- Backs a thin deck where a lamp mast is bolted on. The deck is 1.5 mm steel, and this part is glued to its underside with panel adhesive.
- All positions are from the mast's axis. The mast's foot is 125 mm wide and 50 mm long, with four M6 screws at 48 mm to each side and 14 mm ahead and behind.
- The part carries the screws' nuts, which can't be held from below.
- A cable grommet, 20 mm across, sticks through the deck on the axis.
- 25 mm ahead of the axis a wall's flange begins, just under the deck. Behind, the space is free. Leads pass 41 mm below the deck.
- Load: a 100 N pull, 280 mm above the deck, in any direction.
- Number needed: 200 a year, in damp air.

A pull of 100 N at 280 mm is 28 N m. Fore and aft the foot is short: from its edge to the far screws is 39 mm, so those two carry about 360 N each. Sheet of 1.5 mm alone would dish there.

I use a channel of 2 mm DC01, with 20 mm flanges turned down. It is 125 mm wide, so the flanges stand right under the foot's ends. It is 150 mm long but sits off-centre: only 23 mm lie ahead of the axis, which keeps it 2 mm off the wall's flange, and 127 mm run back to spread the load over the deck.

Four 8.7 mm holes take M6 clinch nuts, so the screws go in from above with no spanner below. A 26 mm hole clears the grommet. The flanges' free corners are rounded to 6 mm, since leads hang beneath. Laser, two folds and zinc plating make it.

The part in build123d (millimetres):

```python
"""Mast stiffener."""

from build123d import *

CLINCH_HOLE = {4: 5.4, 5: 6.4, 6: 8.7}
STIFFENER_T, STIFFENER_L, STIFFENER_W, STIFFENER_H, STIFFENER_HOLE, MAST_FROM_END = 2, 150, 125, 20, 26, 23      # the last is from the front end, at -y, to the mast's axis
MAST_Y = -445
FOOT_BOLTS = (96, 28)
Y = Vector(0, 1, 0)
SIDES = (1, -1)


def corners(a, b, at=(0, 0)):
    """The four corners of an a by b hole pattern."""
    return [(at[0] + i * a / 2, at[1] + j * b / 2) for i in SIDES for j in SIDES]


def bent(points, t, r=None):
    """Section of folded sheet along its middle line; the inside radius is one thickness."""
    with BuildSketch() as section:
        with BuildLine():
            FilletPolyline(*points, radius=(r or t) + t / 2)
        trace(line_width=t)
    return section.sketch


def mast_bolts():
    return corners(*FOOT_BOLTS, (0, MAST_Y))


start = MAST_FROM_END
bolts = [(x, y - MAST_Y) for x, y in mast_bolts()]

x, top = (STIFFENER_W - STIFFENER_T) / 2, -STIFFENER_T / 2
with BuildPart() as channel:
    extrude(Plane.XZ.offset(start) * bent([(-x, -STIFFENER_H), (-x, top), (x, top), (x, -STIFFENER_H)], STIFFENER_T), amount=STIFFENER_L, dir=Y)
    fillet(channel.edges().filter_by(Axis.X).group_by(Axis.Z)[0], 6)
    Hole(STIFFENER_HOLE / 2)
    with Locations(*bolts):
        Hole(CLINCH_HOLE[6] / 2)

result = channel.part
```
